- Closes a toy car's motor block for good, and keeps the motor from sliding back when a child pushes a neighbouring block against its shaft with 10 N.
- Datum: block centre; x is the motor's axis, and the lid fills the side z > 0.
- Motor: can 20.1 mm across, 15.1 mm over flats facing +y and -y, x = -18 to 7; behind it a boss 10 mm across and 2.3 mm long. Terminals and a fuse sit on the flats from x = -5 back.
- The bowl opposite has stops ahead of the can. Its four side ports reach 9.2 mm past the seam as pointed tabs, on the x and y axes. It has four 1.7 mm holes, 2.9 mm deep, 19.8 mm out on the diagonals.
- One kit plug on +z, starting 23 mm out, for an octagonal socket 12.45 mm across with 0.6 degrees of taper a side.
- The motor must be visible. 20,000 a year.

Because the bowl carries the side ports, this half pulls straight out of its mould, without slides. It is clear ABS, 1.3 mm thick.

Two ribs at x = -14 and -6 complete the cradle round the can and leave the terminals free. Behind the can stands a 1 mm wall with a half bore of 10.1 mm for the rear boss. Alone it would bend under a push on the shaft, so two buttresses run back from it into the shell. The wall thickens with draft away from the seam, so it starts 0.2 mm behind the can to keep about 0.1 mm deeper in.

The lid is welded by ultrasound. Its rim stands back 0.1 mm and carries ridges 0.45 mm high; they melt until the inner walls and peg pads touch the bowl, so the cradle closes to its proper size. Notches clear the bowl's tabs by 0.07 mm, and four 1.6 mm pegs locate it all.

The part in CadQuery (millimetres):

```python
"""Motor lid."""

from math import radians, tan
import cadquery as cq

PITCH = 65  # capsule to capsule
FACE = 23  # a capsule's centre to its port faces
STUD = 12.5  # over the flats
STUD_LENGTH = 9.25
STUD_BORE = 9.8
PLAY = 0.2  # how far the rim's step reaches in past the shell's inner face
MESH_PLAY = 0.15
LEAD = 0.4  # lead-in chamfers
WALL = 1.3
RIB = 1
DRAFT = 1
RIB_DRAFT = 0.6  # of ribs, and the self-locking taper of studs and sockets
PORT_CORNER = 9.6  # half the diagonal of a square port face
FACET_CORNER = 8.5  # half the cross diagonal of a rhombic facet
EAR = 9.2  # half the diagonal of the tab that carries a side port across the seam
PEG_RADIUS = 19.8  # seam pegs from the centre
PEG, PEG_LENGTH, PEG_PLAY, PEG_PAD = 1.6, 2.4, 0.1, 3.6
DIRECTOR, DIRECTOR_HEIGHT, WELD_GAP = 0.6, 0.45, 0.1  # the ridges that melt in the ultrasonic welds, and the gap that they fill
SHAFT = 2
MOTOR = 20.1
MOTOR_FLATS = 15.1
MOTOR_LENGTH = 25
MOTOR_TAIL = 10
MOTOR_FRONT = -18  # from its capsule's centre
CRADLES = (-14, 30), (-6, 21)  # place and width
Z = cq.Vector(0, 0, 1)
SLOPE, TAPER = tan(radians(DRAFT)), tan(radians(RIB_DRAFT))
SIDES = 0, 90, 180, 270
CORNERS = 45, 135, 225, 315


def octagon(flats, z=0):
    a = flats / 2
    b = a * tan(radians(22.5))
    corners = [(a, -b), (a, b), (b, a), (-b, a), (-a, b), (-a, -b), (-b, -a), (b, -a)]
    return cq.Workplane("XY", origin=(0, 0, z)).polyline(corners).close()


def stud(root=1):
    """The kit's plug: a hollow, tapered octagon that stands on z = 0 and reaches into the wall below."""
    bore = cq.Solid.makeCone(
        STUD_BORE / 2 - TAPER * root, STUD_BORE / 2 + TAPER * STUD_LENGTH, root + STUD_LENGTH, cq.Vector(0, 0, -root)
    )
    return (
        octagon(STUD + 2 * TAPER * root, -root)
        .extrude(root + STUD_LENGTH, taper=RIB_DRAFT)
        .faces(">Z").edges().chamfer(LEAD)
        .cut(cq.Workplane(obj=bore))
    )


def director(start, end):
    """The ridge that melts in an ultrasonic weld, from start to end; it points down"""
    start = cq.Vector(*start)
    run = cq.Vector(*end) - start
    side = Z.cross(run).normalized() * (DIRECTOR / 2)
    profile = cq.Wire.makePolygon([start - side, start + side, start - Z * DIRECTOR_HEIGHT], close=True)
    return cq.Workplane(obj=cq.Solid.extrudeLinear(profile, [], run))


def facets(face):
    """Half a faceted ball, on z = 0. The upright facets lean in by the draft."""
    middle = (FACE + PORT_CORNER) / 2
    corners = [
        (PORT_CORNER, 0, FACE),
        (FACE, 0, PORT_CORNER),
        (FACE, PORT_CORNER, 0),
        (PORT_CORNER, FACE, 0),
        (middle, FACET_CORNER, middle),
        (FACET_CORNER, middle, middle),
        (middle, middle, FACET_CORNER),
    ]
    quarters = []
    for c, s in (1, 0), (0, 1), (-1, 0), (0, -1):
        quarter = []
        for corner in corners:
            x, y, z = (v * face / FACE for v in corner)
            lean = 1 + SLOPE * z / face
            quarter.append(((x * c - y * s) / lean, (x * s + y * c) / lean, z * (1 + SLOPE) / lean))
        quarters.append(quarter)

    polygons = [
        [quarter[0] for quarter in quarters],  # the port on the pole
        [corner for quarter in quarters for corner in quarter[2:4]],  # the seam
    ]
    for i, (top, port, left, right, a, b, low) in enumerate(quarters):
        before, after = quarters[i - 1], quarters[(i + 1) % 4]
        polygons += [
            [port, before[3], left],  # half a side port
            [top, before[5], port, a],  # rhombic facets
            [left, right, low],
            [top, a, b, after[0]],  # facets between these
            [port, left, low, a],
            [low, right, after[1], b],
            [a, low, b],
        ]
    faces = [cq.Face.makeFromWires(cq.Wire.makePolygon(polygon, close=True)) for polygon in polygons]
    return cq.Workplane(obj=cq.Solid.makeSolid(cq.Shell.makeShell(faces)))


def turn(part, angle):
    return part.rotate((0, 0, 0), (0, 0, 1), angle)


def half_ball(walls):
    """Half a faceted shell with a port on its pole and walls (x, y, length, width) inside."""
    spread = TAPER * FACE
    room = facets(FACE - WALL)
    for x, y, length, width in walls:
        room = room.cut(
            cq.Workplane("XY", origin=(x, y, 0))
            .rect(length, width)
            .workplane(offset=FACE)
            .rect(length + 2 * spread, width + 2 * spread)
            .loft(ruled=True)
        )
    # pads for the pegs
    foot = cq.Sketch().rect(2 * PEG_PAD, PEG_PAD).vertices().fillet(PEG_PAD * 0.4)
    roof = cq.Sketch().rect(2 * (PEG_PAD + spread), PEG_PAD + 2 * spread).vertices().fillet(PEG_PAD * 0.4 + spread)
    pad = (
        cq.Workplane("XY")
        .placeSketch(foot, roof.moved(cq.Location(cq.Vector(0, 0, FACE))))
        .loft(ruled=True)
        .translate((PEG_RADIUS + PEG_PAD / 2, 0, 0))
    )
    for angle in CORNERS:
        room = room.cut(turn(pad, angle))
    return facets(FACE).union(stud().translate((0, 0, FACE))).cut(room)


def lid(walls, seats):
    """Its rim and notches stand back and carry ridges. These melt into the gap until the pegs' pads and the inner walls meet the bowl's,
    so the motor's cradle keeps its size."""
    middle = FACE - WALL / 2
    part = half_ball(walls)
    for seat in seats:
        part = part.cut(seat)

    # notches that the bowl's tabs are welded into
    notch = cq.Workplane("YZ", origin=(FACE - 2 * WALL, 0, 0)).polygon(4, 2 * (EAR + WELD_GAP)).extrude(3 * WALL)
    for angle in SIDES:
        part = part.cut(turn(notch, angle))

    rim = cq.Workplane("XY").rect(PITCH, PITCH).extrude(WELD_GAP)
    part = part.cut(rim.cut(octagon(2 * (FACE - WALL - PLAY)).extrude(WELD_GAP)))

    ridges = [director((middle - LEAD, EAR + LEAD, WELD_GAP), (EAR + LEAD, middle - LEAD, WELD_GAP))]
    for side in (1, -1):
        ridges.append(director((middle, side * (EAR - DIRECTOR), WELD_GAP + DIRECTOR), (middle, 0, WELD_GAP + EAR)))
    for angle in SIDES:
        for ridge in ridges:
            part = part.union(turn(ridge, angle))

    shaft = cq.Workplane("XY", origin=(0, 0, FACE - 2 * WALL)).circle((SHAFT + MESH_PLAY) / 2).extrude(4 * WALL)
    part = part.cut(shaft)

    peg = cq.Workplane(obj=cq.Solid.makeCone(PEG / 2 - 0.1, PEG / 2, PEG_LENGTH, cq.Vector(PEG_RADIUS, 0, -PEG_LENGTH)))
    for angle in CORNERS:
        part = part.union(turn(peg, angle))
    return part


def rod(diameter, length, x):
    return cq.Workplane("YZ", origin=(x - length / 2, 0, 0)).circle(diameter / 2).extrude(length)


def motor_cradles():
    """Ribs round the motor's can and flats"""
    (front, _), (rear, _) = CRADLES
    length = rear - front + 2 * RIB
    flats = cq.Workplane("YZ", origin=(front - RIB, 0, 0)).rect(MOTOR_FLATS + PEG_PLAY, 2 * MOTOR).extrude(length)
    can = rod(MOTOR + PEG_PLAY, length, (front + rear) / 2).intersect(flats)
    return [(x, 0, RIB, width) for x, width in CRADLES], [can]


walls, seats = motor_cradles()
rear = MOTOR_FRONT + MOTOR_LENGTH + PEG_PLAY + TAPER * MOTOR / 2 + RIB / 2  # a wall behind the end cap
buttresses = [(rear + FACE / 2, side * (MOTOR_TAIL / 2 + WALL), FACE, RIB) for side in (1, -1)]  # they tie it to the shell

result = lid([*walls, (rear, 0, RIB, MOTOR_TAIL + 2 * WALL + RIB), *buttresses], [*seats, rod(MOTOR_TAIL + PEG_PLAY, 3 * RIB, rear)])
```
